- Holds down the outer ring of a rotary table's bearing, against a 296 N pull on the table.
- Datum: the body's top face, on the table's axis.
- Bearing: 55 mm outside, standing 2 mm proud of the body; everything inside 49 mm diameter must stay untouched. A shim under the bearing, chosen in steps of 0.05 mm, makes up for its width.
- Body threads: M4 on radius 33.5 at 45, 90, 135, 225, 270 and 315 degrees.
- Table: underside 8 mm up, 75 mm across; its hub is 40 mm in diameter. Both turn.
- Users locate covers on this part's outside, 77 h9, and read the table's scale against it from any side.
- Indoors, oil mist.
- 10,000 a year.

A plain ring with a stepped inside is a lathe part, and tube of 6061-T6 saves boring out the middle. It is anodised after drilling.

At 7.5 mm high it leaves 0.5 mm under the table, and its 41 mm bore leaves 0.5 mm a side round the hub. The pocket is 1.98 mm deep for a bearing that stands 2 mm proud, so the screws nip the outer ring by 0.02 mm while the ring seats on the body. Inside 49 mm the pocket is 0.7 mm deeper, clear of the bearing's shield.

The pull is shared by six screws, 49 N each. Their heads must stay out of the 0.5 mm gap, so they sit in counterbores 4.2 mm deep with 3.3 mm of metal below. Four shallow index lines, a quarter turn apart, are milled down the outside.

The part in CadQuery (millimetres):

```python
"""Bearing retainer."""

import math
import cadquery as cq

HEIGHT = 46
EDGE = 0.3
TOP_BEARING, TOP_BEARING_Z = (35, 55, 10, 41), 38  # 6907, which locates the table both ways
BEARING_TOP_Z = TOP_BEARING_Z + TOP_BEARING[2]
RELIEF_D = 49
RING_D, RING_H, RING_FILLET = 77, 7.5, 0.8  # 77 h9 locating boss; it seats flat on the body
RING_NIP = 0.02  # on the bearing's outer ring; the shim keeps it between 0 and 0.05
RING_POCKET = BEARING_TOP_Z - HEIGHT - RING_NIP
RING_BORE, RING_RELIEF, RING_PLAY = 41, 0.7, 0.06
RING_SCREW_R = 33.5
RING_SCREW_ANGLES = (45, 90, 135, 225, 270, 315)  # as the body is tapped: its air galleries run under 0 and 180 degrees
RING_HOLE_D = 4.5
RING_CBORE_D = 8
RING_CBORE_DEPTH = 4.2
INDEX_LINES, INDEX_TOOL_D, INDEX_DEPTH = 4, 1.587, 0.2


def polar(r, degrees):
    return r * math.cos(math.radians(degrees)), r * math.sin(math.radians(degrees))


RING_SCREWS = [polar(RING_SCREW_R, a) for a in RING_SCREW_ANGLES]


def turned(profile):
    """The solid that a list of (radius, z) sweeps about z."""
    return cq.Workplane("XZ").polyline(profile).close().revolve(360, (0, 0, 0), (0, 1, 0))


def retainer_inside():
    """(radius, z) from the underside up: the pocket that centres the ring on the bearing and clamps its outer ring."""
    seat, relief = (TOP_BEARING[1] + RING_PLAY) / 2, RING_POCKET + RING_RELIEF
    return [(seat + EDGE, 0), (seat, EDGE), (seat, RING_POCKET), (RELIEF_D / 2, RING_POCKET), (RELIEF_D / 2, relief), (RING_BORE / 2, relief), (RING_BORE / 2, RING_H)]


r = RING_D / 2
blank = turned(retainer_inside() + [(r, RING_H), (r, EDGE), (r - EDGE, 0)])
ring = (
    blank.faces(">Z")
    .edges(cq.selectors.RadiusNthSelector(-1))
    .fillet(RING_FILLET)
    .copyWorkplane(cq.Workplane("XY", origin=(0, 0, RING_H)))
    .pushPoints(RING_SCREWS)
    .cboreHole(RING_HOLE_D, RING_CBORE_D, RING_CBORE_DEPTH)
)
index_lines = (
    cq.Workplane("XY")
    .polarArray(r + INDEX_TOOL_D / 2 - INDEX_DEPTH, 0, 360, INDEX_LINES)
    .circle(INDEX_TOOL_D / 2)
    .extrude(RING_H)
)

result = ring.cut(index_lines)
```
